A sprung drive wheel of a small indoor robot swings on a 10 mm pin under the base plate. This part holds the pin.

Requirements, measured from the plate's underside and the middle of the part:
- The pin's axis is level, 21 mm below the plate.
- The swinging bracket has two cheeks, 96 mm apart over their outer faces. A bush flange 2 mm thick lies on each outer face. The bracket needs about 0.5 mm of end play per side.
- The cheeks' top edge runs level, 13 mm above the axis, and swings 5 degrees each way.
- The plate offers four M6 threads, at ±22 mm along the pin and ±11 mm across it.
- The wheel, outboard, loads the pin's outer end with 170 N in driving.
- Stay at least 30 mm above the floor, which is 71 mm below the plate.
- Mop water gets here.
- 300 a year.

The pin needs an eye outside each cheek and a flat seat on the plate, which makes a channel. It is laser-cut from 4 mm S235 and bent twice.

The inside width is 101 mm: 96 mm over the cheeks, two flanges of 2 mm and 0.5 mm of play at each end. With the pin 21 mm down and a 4 mm web, the cheeks' top edge clears the web by 4 mm when level and by 2 mm at full swing.

Bending would leave pre-cut eyes slightly out of line, and the pin would bind. Both are therefore drilled and reamed to 10 mm in one line after bending. The legs are 44 mm wide and end 13 mm below the axis, which leaves 8 mm of steel under the pin and 37 mm to the floor. On the outer eye the bearing pressure is 170 / (10 x 4) = 4.3 MPa.

The part is tumbled and zinc-plated with the eyes plugged, so the plating doesn't close the fit. That leaves bare steel in the eyes, which mop water would rust, so they are greased when the pin goes in.

The model, in build123d:

```python
"""Pivot support. Hangs under the bottom plate, but is drawn upside down: z = 0 is its seat on the plate, and z runs down from there."""

from build123d import *

STEEL_T = 4
BASE_Z = 71
TRACK = 440
GEAR_X = TRACK / 2 - 30
CHEEK_X = GEAR_X + STEEL_T
PIVOT_Z = 50
PIVOT_D = 10
NOSE_R = 13
INNER_CHEEK_X = 98
BUSH_RIM = 2
END_PLAY = 0.5
SUPPORT_SPAN = CHEEK_X - INNER_CHEEK_X + 2 * (BUSH_RIM + END_PLAY + STEEL_T)
SUPPORT_W, SUPPORT_SCREW = 44, (22, 11)
CLEAR = {3: 3.4, 4: 4.5, 5: 5.5, 6: 6.6, 8: 9}


def four(x, y):
    return [(-x, -y), (x, -y), (x, y), (-x, y)]


def corners_at(sketch, *points):
    return [sketch.vertices().sort_by_distance(p)[0] for p in points]


def strip(points, thickness):
    """The section of bent sheet: points run along one face, and the metal lies to their left."""
    line = [Vector(*p) for p in points]
    lefts = [(b - a).normalized().rotate(Axis.Z, 90) for a, b in zip(line, line[1:])]
    other = [p + (a + b) / (1 + a.dot(b)) * thickness for p, a, b in zip(line, lefts[:1] + lefts, lefts + lefts[-1:])]
    with BuildSketch() as section:
        Polygon(*line, *other[::-1], align=None)
        for k in range(1, len(line) - 1):
            inner, outer = (other[k], line[k]) if lefts[k - 1].cross(lefts[k]).Z > 0 else (line[k], other[k])
            fillet(corners_at(section, inner), thickness)
            fillet(corners_at(section, outer), 2 * thickness)
    return section.sketch


def bores(points, d, plane=Plane.XY, depth=None):
    """Drills the piece in hand at points of a plane, right through or to a depth behind it."""
    with BuildSketch(plane) as circles:
        with Locations(*points):
            Circle(d / 2)
    extrude(circles.sketch, -(depth or 600), both=depth is None, mode=Mode.SUBTRACT)


end, high = SUPPORT_SPAN / 2, BASE_Z - PIVOT_Z
with BuildPart() as support:
    with BuildSketch(Plane.XZ):
        add(strip([(-end, high + NOSE_R), (-end, 0), (end, 0), (end, high + NOSE_R)], STEEL_T))
    extrude(amount=SUPPORT_W / 2, both=True)
    fillet(support.edges().filter_by(Axis.X).group_by(Axis.Z)[-1], NOSE_R)
    bores([(0, high)], PIVOT_D, Plane.YZ)  # H7, in line
    bores(four(*SUPPORT_SCREW), CLEAR[6])

result = support.part
```
